- Completes the ball of a prosthetic elbow on its outer side. It moves with the forearm, beside a ball that stays with the upper arm.
- Datum: elbow axis = z, from the joint's mid-plane; x along the forearm.
- Fixed ball: radius 34, ends at z = 22.
- Axle cap: 27 mm across, bonded into the shield's middle. Its skirt fits round the frame plate's end with 0.1 mm all round, which centres both.
- Frame plate: z 22.5 to 25.5, round end of 12.2 mm radius on the axis, arm 23 mm wide leaving at -34°. It has an M3 thread at (15, -18.3).
- Belt and pulley: z 25.9 to 31.5. The pulley on the axis is 21.9 mm across. The belt's lower run leaves at -5°, and the upper one, which an idler presses down, at -28°.
- The forearm's cover hides what lies beyond x = 12, and lower down beyond (1, -21).
- Must come off for a new belt. Knocks and splashes only.
- 60 a year.

To look like one ball, the shield continues the 34 mm sphere from z = 22.25, which leaves a gap of 0.25 mm to the fixed part. It carries nothing, so 1.2 mm of laser-sintered and painted PA12 will do, and no mould is needed.

The middle has a 27.2 mm hole, which leaves 0.1 mm all round for the cap's glue.

Plate arm and belt have to pass out toward the forearm. A wedge-shaped window, 24.5 mm wide at the axis, lets the belt through, and a relief up to z = 25.5 clears the arm. Both openings run out under the forearm's cover, but between cap and cover up to 2 mm of the window stays in sight. The window's upper corner lies at (0, 13), inside the middle hole: at (0, 14.5) it would also nick the visible ball, 0.9 mm beyond the hole. This still leaves over 1 mm above the belt.

One screw holds it, so that it comes off quickly. A tongue 3 mm thick lies on the plate's outer face and reaches beyond the sphere to the thread at (15, -18.3). The countersunk head sits flush there, hidden by the cover.

The model, in CadQuery:

```python
"""Outer ball shield."""

import math
import cadquery as cq

BOND = 0.1
BALL_R = 34
BALL_FLAT = 22
CAP_R = 13.5
SHIELD_GAP, SHIELD_WALL = 0.25, 1.2
FRAME_OUT = 25.5
ARM_END_R = 12.2
ARM_SLOPE = -35
CAP_SCREW = (15, -18.3)
CAP_TONGUE_T = 3
CLEAR = {2: 2.2, 2.5: 2.7, 3: 3.4, 4: 4.5}


def polar(r, angle, centre=(0, 0)):
    return centre[0] + r * math.cos(math.radians(angle)), centre[1] + r * math.sin(math.radians(angle))


def heading(a, b):
    return math.degrees(math.atan2(b[1] - a[1], b[0] - a[0]))


def contour(plane, *circles):
    """A closed wire like a belt laid anticlockwise round circles (x, y, radius)."""
    following = circles[1:] + circles[:1]
    normals = [heading(a, b) - math.degrees(math.acos((a[2] - b[2]) / math.dist(a[:2], b[:2]))) for a, b in zip(circles, following)]
    belt = plane.moveTo(*polar(circles[0][2], normals[-1], circles[0]))
    for k, (c, after) in enumerate(zip(circles, following)):
        come, go = normals[k - 1], normals[k]
        wrap = (go - come) % 360
        belt = belt.threePointArc(polar(c[2], come + wrap / 2, c), polar(c[2], go, c))
        belt = belt.lineTo(*polar(after[2], go, after))
    return belt.close()


shield_z = BALL_FLAT + SHIELD_GAP
part = (
    cq.Workplane("XY")
    .sphere(BALL_R)
    .cut(cq.Workplane("XY").sphere(BALL_R - SHIELD_WALL))
    .intersect(
        cq.Workplane("XY", origin=(0, 0, shield_z)).box(100, 100, 40 - shield_z, centered=(True, True, False))
    )
)

# one screw holds it on the frame
tongue = contour(
    cq.Workplane("XY", origin=(0, 0, FRAME_OUT)), (7, -15.6, 1.5), (*CAP_SCREW, 4.3), (9, -13.7, 1)
).extrude(CAP_TONGUE_T)
part = part.union(tongue)

# the belt's window; its corners at the axis stay inside the middle hole
window = (
    cq.Workplane("XY", origin=(0, 0, 20))
    .polyline([(0, 13), (0, -11.5), (30, -15.7), (30, -0.5)])
    .close()
    .extrude(20)
)
part = part.cut(window)

arm = (
    cq.Workplane("XY")
    .box(40, ARM_END_R + BOND, FRAME_OUT - 20, centered=False)
    .translate((0, -ARM_END_R - BOND, 20))
    .rotate((0, 0, 0), (0, 0, 1), ARM_SLOPE + 2)
)
part = part.cut(arm)

part = part.cut(cq.Workplane("XY", origin=(0, 0, 20)).circle(CAP_R + BOND).extrude(20))

# Clearance hole for an ISO 10642 screw whose head lies flush
result = (
    part.copyWorkplane(cq.Workplane("XY", origin=(0, 0, FRAME_OUT + CAP_TONGUE_T)))
    .pushPoints([CAP_SCREW])
    .cskHole(CLEAR[3], 2.24 * 3, 90, depth=CAP_TONGUE_T)
)
```
